Needed: the link between shoulder (J2) and elbow (J3) of a 6 kg welding robot, 400 a year.

Datum: J2 axis on its reducer's output face; z along the link, y toward the robot's middle. The J2 output has a 130 mm pilot entering 5 mm and twelve M10 threads on a 102 circle. The J3 output lies at z 575 in the same plane, with a 100 mm pilot and eight M8 threads on 78. Both are full of grease and need a port at the centre. Each output turns in its reducer's case, which starts at y +8 at J2 and +7 at J3, is up to 183 and 146 mm across, and is bolted to a face of the shoulder at y +42 and of the moving elbow at y +34.

J2 gives 1,500 N m at peak, J3 412. About 39 kg hangs beyond J3, 74 mm to the +y side. A 23 mm cable conduit must pass from joint to joint, held by two pipe clamps. The link is earthed by an M4 screw near the lower clamp, and has a zero mark at each joint and two spare M8 threads on the +y side.

End stops are 45 mm buffers, from y +8 to −22, at radius 149 about J2 and 138 about J3. At the ends of travel their centres lie 57.5° and 53.5° off the link, which must strike them 1 to 5° later. Lying back, the link passes the J1 motor, whose side is at y +9. Spatter falls on everything.

Stiffness matters more than strength here, so I choose ductile iron. The same section in aluminium would bend about 2.4 times as far. At 400 a year it is a sand casting on one core.

The link is a hollow beam with 6 mm walls, nearly 200 mm wide at J2 and narrower toward J3. The width resists J2's torque: the side walls alone keep 1,500 N m to about 25 MPa. It also brings the sides onto the stop buffers between 3 and 4° past the end of travel.

The far side opens in a scoop over each hub. Through the scoops the screws are reached, the core is supported in the mould, and the conduit enters the hollow beam, with a clamp pad in each scoop. Both pilots are cut in one set-up, so the two axes stay parallel. An O-ring in a recess inside each screw ring keeps the grease in.

I close the two spare M8 threads with M8 x 12 set screws, sunk flush, and not with cap screws. Cap heads would reach y +13, 4 mm too far to pass the J1 motor: the lower one would strike it about 1.3° past J2's rearward end of travel, before the link meets its buffer. With the set screws nothing stands beyond the threads' bosses at y +5, which pass the motor with 4 mm to spare. Medium thread locker holds them, as they tighten against nothing.

The part in FreeCAD (millimetres):

```python
"""Upper arm. The origin is on the J2 axis in the robot's middle plane, so the brief's datum lies at y = -74."""

import math
import FreeCAD as App
import Part
from FreeCAD import Vector

PITCH = {4: 0.7, 6: 1, 8: 1.25}
CLEARANCE = {8: 9, 10: 11}
EASE = 0.02  # across, on H7 pilot bores and on seats in which a bearing slides
STOCK = 3  # on cast faces that are machined
DRAFT = 1.5
NOTCH = 5  # width of the zero marks
UPPER_ARM = 575
ARM_FACE, ARM_PARTING, OUTPUT_FACE, ARM_WALL = -70, -84, -74, 6
J2_HUB, J3_HUB, GATE_PAD = 106, 84, -107
J2_RIM, J3_RIM = -34, -42
BEAM_ROWS = [(0, -99, 99, -34, 13, (7, 4)), (70, -98, 98, -60, 14, (7, 4)), (170, -96, 96, -70, 14, (7, 4.5)), (340, -91, 91, -64, 14, (7, 4.5)),
             (480, -84, 84, -40, 14, (7, 4)), (UPPER_ARM, -78, 78, -16, 13, (7, 4))]
SCOOPS = [(0, 84, 172, 44), (UPPER_ARM, 68, 424, 44)]  # place and radius at the hub and at the mouth
FACE_RING = 58  # the O-rings between the carriers and the arm, inside the screws
J2_DISH, J3_DISH = -96, -94
ARM_PLUGS = [Vector(0, -90, 0), Vector(0, -88, UPPER_ARM)]
ARM_CLIP_SCREWS = [Vector(x, y, z) for y, z in ((-106, 175), (-98, 420)) for x in (20, -20)]
ARM_BOND = [Vector(-34, -106, 112)]
ARM_BLANKS = [Vector(32, ARM_FACE + 1, 368), Vector(-54, ARM_FACE + 1, 234)]  # shut by set screws, sunk flush: cap heads would strike the J1 motor


def circle_of(at, d, count, first=0):
    """Points on a bolt circle about the y direction, evenly spaced."""
    angles = [math.radians(first + 360 * k / count) for k in range(count)]
    return [at + Vector(d / 2 * math.cos(a), 0, d / 2 * math.sin(a)) for a in angles]


def outline(points, at, up):
    """A face through (radius, height) corners; a third number rounds that corner. Heights run along y, toward up."""
    spots = [at + Vector(p[0], up * p[1], 0) for p in points]
    corners = []
    for i, p in enumerate(spots):
        if len(points[i]) == 3:
            radius = points[i][2]
            u = (spots[i - 1] - p).normalize()
            v = (spots[(i + 1) % len(spots)] - p).normalize()
            half = u.getAngle(v) / 2
            reach = radius / math.tan(half)
            middle = p + (u + v).normalize() * (radius / math.sin(half) - radius)
            corners.append((p + u * reach, middle, p + v * reach))
        else:
            corners.append((p, None, p))
    edges = []
    for i, (start, middle, end) in enumerate(corners):
        if middle:
            edges.append(Part.Arc(start, middle, end).toShape())
        edges.append(Part.makeLine(end, corners[(i + 1) % len(corners)][0]))
    return Part.Face(Part.Wire(edges))


def turned(profile, at, up=1):
    """Revolves (radius, height) corners about the y direction; the profile is closed along its axis."""
    points = [(0, profile[0][1]), *(p for p in profile if p[0]), (0, profile[-1][1])]
    return outline(points, at, up).revolve(at, Vector(0, 1, 0), 360)


def hull(a, ra, b, rb):
    """The wire round two circles that lie across y."""
    along = b - a
    lean = (ra - rb) / along.Length
    along.normalize()
    side = along.cross(Vector(0, 1, 0)) * math.sqrt(1 - lean ** 2)
    left, right = along * lean + side, along * lean - side
    return Part.Wire([Part.Arc(a + left * ra, a - along * ra, a + right * ra).toShape(), Part.makeLine(a + right * ra, b + right * rb),
                      Part.Arc(b + right * rb, b + along * rb, b + left * rb).toShape(), Part.makeLine(b + left * rb, a + left * ra)])


def holes(spots, up, d, z0, z1):
    return [Part.makeCylinder(d / 2, z1 - z0, p + Vector(0, up * z0, 0), Vector(0, up, 0)) for p in spots]


def seam(body, *parts):
    """The edges along which the parts of a body meet."""
    found = []
    for e in body.Edges:
        middle = Part.Vertex(e.valueAt((e.FirstParameter + e.LastParameter) / 2))
        if all(middle.distToShape(part.Shells[0])[0] < 0.01 for part in parts):
            found.append(e)
    return found


def bored(up, at, d, depth, lead=0.5):
    """A machined bore, from its mouth inward; lead is the chamfer at the mouth."""
    mouth = [(d / 2, -lead), (d / 2 + lead, 0)] if lead else []
    return turned([(d / 2, -depth), *mouth, (d / 2 + lead, 0.5)], at, up)


def tapped(up, spots, size, grip, length):
    """Blind tapped holes for screws whose heads stand grip above the tapped face."""
    pitch = PITCH[size]
    thread = math.ceil(length - grip + 1.5 * pitch)
    drilled = thread + 2 * pitch
    core = (size - pitch) / 2
    profile = [(0, -drilled - 0.36 * core), (core, -drilled), (core, -thread), (size / 2, -thread), (size / 2, 0.5)]
    return [turned(profile, p, up) for p in spots]


def notched(a, b, depth):
    """A zero mark, milled into the face that looks toward +Y, from its round end outward."""
    down = Vector(0, -depth, 0)
    return Part.Face(hull(a + down, NOTCH / 2, b + down, NOTCH / 2)).extrude(Vector(0, depth + 1, 0))


def spline(points, first, last):
    """A cubic through points at unit steps of its parameter, with the given derivatives at its ends."""
    ways = [first, *((b - a) * 0.5 for a, b in zip(points, points[2:])), last]
    for _ in range(30):
        for i in range(1, len(points) - 1):
            ways[i] = ((points[i + 1] - points[i - 1]) * 3 - ways[i - 1] - ways[i + 1]) * 0.25
    before = [p - w * (1 / 3) for p, w in zip(points, ways)]
    after = [p + w * (1 / 3) for p, w in zip(points, ways)]
    poles = [points[0], after[0], *(before[i] * 2 - after[i - 1] for i in range(1, len(points) - 1)), before[-1], points[-1]]
    curve = Part.BSplineCurve()
    curve.buildFromPolesMultsKnots(poles, [4] + [1] * (len(points) - 2) + [4], [float(k) for k in range(len(points))], False, 3)
    return curve.toShape()


def section(z, x0, x1, y0, y1, above, below, slope):
    """The outline across z, widest at the parting. Fullness above and below: 2 is an ellipse, 6 nearly square. Both halves lean in by the draft."""
    x, half, edges = (x0 + x1) / 2, (x1 - x0) / 2, []
    for high, power in ((y1, above), (y0, below)):
        lean = slope * abs(high)
        fine = []
        for k in range(401):
            t = k * math.pi / 400
            r = math.sin(t) ** (2 / power) if 0 < k < 400 else 0
            across = (half - lean * r) * math.copysign(abs(math.cos(t)) ** (2 / power), math.cos(t))
            fine.append(Vector(x + across, ARM_PARTING + high * r, z))
        run = [0]
        for a, b in zip(fine, fine[1:]):
            run.append(run[-1] + (b - a).Length)
        points, i = [fine[0]], 0
        for k in range(1, 16):
            s = run[-1] * k / 16
            while run[i + 1] <= s:
                i += 1
            points.append(fine[i] + (fine[i + 1] - fine[i]) * ((s - run[i]) / (run[i + 1] - run[i])))
        points.append(fine[-1])
        first, last = (Vector(-lean, way * high, 0).normalize() * (run[-1] / 16) for way in (1, -1))
        edges.append(spline(points, first, last))
    return Part.Wire(edges)


def even(rows, count):
    """Rows at even steps, on curves that pass through the given ones and never overshoot them."""
    steps = [math.hypot(b[0] - a[0], max(abs(v - u) for u, v in zip(a[1:5], b[1:5]))) for a, b in zip(rows, rows[1:])]
    rates = [[(v - u) / h for u, v in zip(a, b)] for a, b, h in zip(rows, rows[1:], steps)]
    slopes = [rates[0], *([2 * p * q / (p + q) if p * q > 0 else 0 for p, q in zip(a, b)] for a, b in zip(rates, rates[1:])), rates[-1]]
    for i in range(count):
        s, k = i * sum(steps) / (count - 1), 0
        while k < len(steps) - 1 and s > steps[k]:
            s, k = s - steps[k], k + 1
        t, h = s / steps[k], steps[k]
        yield [(1 + 2 * t) * (1 - t) ** 2 * a + t * (1 - t) ** 2 * h * p + t * t * (3 - 2 * t) * b + t * t * (t - 1) * h * q
               for a, b, p, q in zip(rows[k], rows[k + 1], slopes[k], slopes[k + 1])]


def lofted(rows, count=14):
    """A smooth solid along z through rows (z, x0, x1, y0, y1, fullness), with y from the parting."""
    rows = [(*r[:5], *r[5]) for r in rows]
    wires = [section(*r, math.tan(math.radians(2))) for r in even(rows, count)]
    return Part.makeLoft(wires, True, False, False, 8)


def gate_pad():
    wires = []
    for high in (-4, 0, 20):
        inset = abs(high) * math.tan(math.radians(DRAFT))
        x, y = 18 - inset, ARM_PARTING + high
        z0, z1 = GATE_PAD - 2 + inset, 10 - J2_HUB - inset
        wires.append(Part.makePolygon([Vector(-x, y, z0), Vector(x, y, z0), Vector(x, y, z1), Vector(-x, y, z1), Vector(-x, y, z0)]))
    return Part.makeLoft(wires, True, True)


def scoop(hub, a, end, b, floor, edge=5, draft=4):
    """A block that tapers from y = -170 to its floor; edge rounds the rim of the floor."""
    inset = (floor + 170) * math.tan(math.radians(draft))
    mouth = hull(Vector(0, -170, hub), a, Vector(0, -170, end), b)
    bottom = hull(Vector(0, floor, hub), a - inset, Vector(0, floor, end), b - inset)
    block = Part.makeLoft([mouth, bottom], True, True)
    return block.makeFillet(edge, [e for e in block.Edges if abs(e.CenterOfMass.y - floor) < 0.1])


def upper_arm_outside():
    arm = lofted(BEAM_ROWS, count=18)
    floor = ARM_FACE + 1 + STOCK
    for z, hub, back, rim, flange in ((0, J2_HUB, -122, J2_RIM, 98), (UPPER_ARM, J3_HUB, -104, J3_RIM, 76)):
        at = Vector(0, 0, z)
        drum = turned([(0, back), (hub - 2, back, 10), (hub, ARM_PARTING), (hub - 1.5, rim, 2), (flange + 1, rim, 2), (flange, floor, 3), (0, floor)], at)
        joined = arm.fuse(drum).removeSplitter()
        arm = joined.makeFillet(8, seam(joined, arm, drum))
        arm = arm.cut(turned([(23, OUTPUT_FACE - 3, 3), (26, floor)], at))  # grease pocket
    arm = arm.fuse(gate_pad()).removeSplitter()
    for p in ARM_BLANKS:
        arm = arm.fuse(Part.makeCone(12, 8, 8, p - Vector(0, 6, 0), Vector(0, 1, 0)))
    return arm.removeSplitter()


def upper_arm_core():
    """The hollow of the beam, which opens into a scoop over each hub on the far side."""
    wall = ARM_WALL
    core = lofted([(z, x0 + wall, x1 - wall, y0 + wall, y1 - wall, n) for z, x0, x1, y0, y1, n in BEAM_ROWS[1:5]])
    for z, hub in ((0, J2_HUB), (UPPER_ARM, J3_HUB)):
        core = core.cut(Part.makeCylinder(hub - 8, 32, Vector(0, -92, z), Vector(0, 1, 0)))
    for place, dish in zip(SCOOPS, (J2_DISH, J3_DISH)):
        core = core.fuse(scoop(*place, dish + STOCK)).removeSplitter()
    for spots, size in ((ARM_CLIP_SCREWS, 6), (ARM_BOND, 4)):
        for p in spots:
            core = core.cut(Part.makeCone(size + 7, size + 4, ARM_FACE - p.y + STOCK, Vector(p.x, ARM_FACE, p.z), Vector(0, -1, 0)))
    for p in ARM_BLANKS:
        core = core.cut(turned([(9, -23, 4), (12, 0)], p))
    return core


J2_SEAT_AT, J3_SEAT_AT = Vector(0, ARM_FACE + 1, 0), Vector(0, ARM_FACE + 1, UPPER_ARM)
J2_OUTPUT_SCREWS = circle_of(Vector(0, OUTPUT_FACE, 0), 102, 12, 15)
J3_OUTPUT_SCREWS = circle_of(Vector(0, OUTPUT_FACE, UPPER_ARM), 78, 8, 22.5)

arm = upper_arm_outside().cut(upper_arm_core())

tools = [
    # cast faces, machined within a circle
    Part.makeCylinder(35, 2 * STOCK, Vector(0, ARM_PARTING, GATE_PAD), Vector(0, 0, -1)),
    *holes([J2_SEAT_AT], 1, 186, 0, 2 * STOCK),
    *holes([J3_SEAT_AT], 1, 144, 0, 2 * STOCK),
    *holes(ARM_CLIP_SCREWS + ARM_BOND, -1, 22, 0, 4),
    *holes(ARM_BLANKS, 1, 22, 0, 4),
    # seats and dishes
    bored(1, J2_SEAT_AT, 130 + EASE, 5),
    bored(1, J3_SEAT_AT, 100 + EASE, 5),
    *(bored(1, Vector(0, OUTPUT_FACE, z), FACE_RING + 4, 1.5, 0) for z in (0, UPPER_ARM)),
    bored(-1, Vector(0, J2_DISH, 0), 128, 6, 0),
    bored(-1, Vector(0, J3_DISH, UPPER_ARM), 100, 6, 0),
    # screw holes
    *holes(J2_OUTPUT_SCREWS, -1, CLEARANCE[10], 0, 16),
    *holes(J3_OUTPUT_SCREWS, -1, CLEARANCE[8], 0, 14),
    *holes(ARM_PLUGS, -1, 10, -13, 0.5),
    *tapped(-1, ARM_CLIP_SCREWS, 6, 30, 40),
    *tapped(-1, ARM_BOND, 4, 0.5, 8),
    *tapped(1, ARM_BLANKS, 8, 0, 12),
    # zero marks
    notched(Vector(0, J2_RIM, 95), Vector(0, J2_RIM, 109), 4),
    notched(Vector(-73, J3_RIM, UPPER_ARM), Vector(-87, J3_RIM, UPPER_ARM), 4),
]
for tool in tools:
    arm = arm.cut(tool)

result = arm.removeSplitter()
Part.show(result)
```
